Keeps the lid of a pool robot's filter basket shut, also while basket and dirt are lifted by the lid. One wet finger must open it, once the basket is out of the robot. Datum: the pivot, a fixed Ø3 pin along x; y rear, z up, mm.
- Ears on the lid, 18.6 apart, hold the pin.
- Basket rim: front edge at y −2.5, underside at z −10.5; the wall below stands at about y 0.
- Lid flange: top at z −4.5, behind and below the pivot.
- Spring: Ø8 outside, 6.2 inside, at z 13.5; pushes forward with 12 N on a face at y 1.5.
- Load on the rim: up to 32 N.
- Opening force: under 5 N to start the movement; travel limited to about 18°.
- Free room while the basket is in the robot: forward to y −17, down to z −55.
- Chlorinated water; 30,000 a year.

A small lever that turns on a steel pin in water, without grease, suits acetal. It is injection moulded, parted down its middle, with the pin's bore at 3.2.

The hook reaches 2.3 under the rim and is 5 deep at its root. It bears just ahead of the pivot, so the basket's weight pulls it further in and the spring only has to keep it there. The spring sits on a short peg above the pivot: 12 × 13.5 = 162 N mm.

Below the hook the arm steps forward and ends in a rounded paddle 18 wide, about 9 clear of the basket's wall. The end of a finger can hook behind it, though a thick one will find that tight. At the paddle's middle, 39.5 below the pivot, the pull starts at 162/39.5 = 4.1 N; it rises to about 6 N as the spring shortens. A heel behind the pivot meets the lid's flange at 18 degrees, which stops the lever before the spring is crushed. The arm is 4 thick throughout its lower part.

The model, in CadQuery:

```python
"""Latch, drawn in its place in the robot: y to the rear, z up from the floor. The brief's datum, the pivot, lies here at y -106, z 157.5."""

from math import cos, hypot, radians, sin, tan
import cadquery as cq

THIN = 3  # the basket's rim, the lid's flange and the heel's end
DRAFT = 0.6  # degrees, on ribs, bosses and bores
BASKET_TOP = 150
BASKET_Y = (-106, 6)
LIP = 2.5
PIN_D = 3
LATCH_Y, LATCH_Z, LATCH_HALF, LATCH_T, LATCH_SWING, PADDLE_Z, SPRING_Z = -106, 157.5, 9, 4, 18, 118, 171
SPRING_D = 8
SPRING_WIRE = 0.9


def lean(height, angle=DRAFT):
    return height * tan(radians(angle))


def inset(points, d):
    """The corners of a clockwise outline with every side moved in by d."""
    corners = []
    for before, at, after in zip(points[-1:] + points[:-1], points, points[1:] + points[:1]):
        a, b = hypot(at[0] - before[0], at[1] - before[1]), hypot(after[0] - at[0], after[1] - at[1])
        n1 = ((at[1] - before[1]) / a, (before[0] - at[0]) / a)
        n2 = ((after[1] - at[1]) / b, (at[0] - after[0]) / b)
        k = d / (1 + n1[0] * n2[0] + n1[1] * n2[1])
        corners.append((at[0] + k * (n1[0] + n2[0]), at[1] + k * (n1[1] + n2[1])))
    return corners


back, hook = BASKET_Y[0] - LIP, BASKET_TOP - THIN - 0.4
reach = 9
heel = LATCH_Z + (reach * sin(radians(LATCH_SWING)) - (LATCH_Z - BASKET_TOP - THIN)) / cos(radians(LATCH_SWING))  # meets the lid when the hook is free
lever = [
    (back, LATCH_Z - 2),
    (back, hook),
    (BASKET_Y[0] - 0.2, hook),
    (BASKET_Y[0] - 0.2, hook - 1),
    (back, hook - 5),
    (back - 6, PADDLE_Z + 10),
    (back - 6, PADDLE_Z - 12),
    (back - 6 - LATCH_T, PADDLE_Z - 12),
    (back - 6 - LATCH_T, PADDLE_Z + 10.5),
    (back - LATCH_T, hook - 4),
    (back - LATCH_T, LATCH_Z - 2),
    (LATCH_Y - 1.5, LATCH_Z + 3.5),
    (LATCH_Y - 1.5, SPRING_Z + 4),
    (LATCH_Y + 1.5, SPRING_Z + 4),
    (LATCH_Y + 1.5, LATCH_Z + 3.5),
    (LATCH_Y + 3.8, heel + LATCH_T),
    (LATCH_Y + reach, heel + THIN),
    (LATCH_Y + reach, heel),
    (LATCH_Y + 3, heel),
    (LATCH_Y + 1, LATCH_Z - 3.8),
    (back + 1, LATCH_Z - 3.8),
]

# the lever, its sides leaning in from the middle to both ends
half = (
    cq.Workplane("YZ")
    .polyline(lever).close()
    .workplane(offset=LATCH_HALF)
    .polyline(inset(lever, lean(LATCH_HALF))).close()
    .loft(ruled=True)
)
latch = half.union(half.mirror("YZ"))

# the pin's bore, widening to both ends
bore_r = (PIN_D + 0.2) / 2
bore_end = bore_r + lean(LATCH_HALF)
bore = (
    cq.Workplane("XY", origin=(0, LATCH_Y, LATCH_Z))
    .polyline([(-LATCH_HALF, 0), (-LATCH_HALF, bore_end), (0, bore_r), (LATCH_HALF, bore_end), (LATCH_HALF, 0)])
    .close()
    .revolve(360, (0, 0, 0), (1, 0, 0))
)
latch = latch.cut(bore)

# the paddle's round end
round_r = LATCH_HALF + 1
face_on = (
    cq.Workplane("XZ", origin=(0, -90, 0))
    .moveTo(-round_r, 200)
    .lineTo(-round_r, PADDLE_Z)
    .threePointArc((0, PADDLE_Z - round_r), (round_r, PADDLE_Z))
    .lineTo(round_r, 200)
    .close()
    .extrude(40)
)
latch = latch.intersect(face_on)

# the spring's boss
boss_r = (SPRING_D - 2 * SPRING_WIRE - 0.9) / 2
boss = cq.Solid.makeCone(boss_r, boss_r - lean(3, 10), 3, cq.Vector(0, LATCH_Y + 1.4, SPRING_Z), cq.Vector(0, 1, 0))
latch = latch.union(cq.Workplane(obj=boss))

result = latch
```
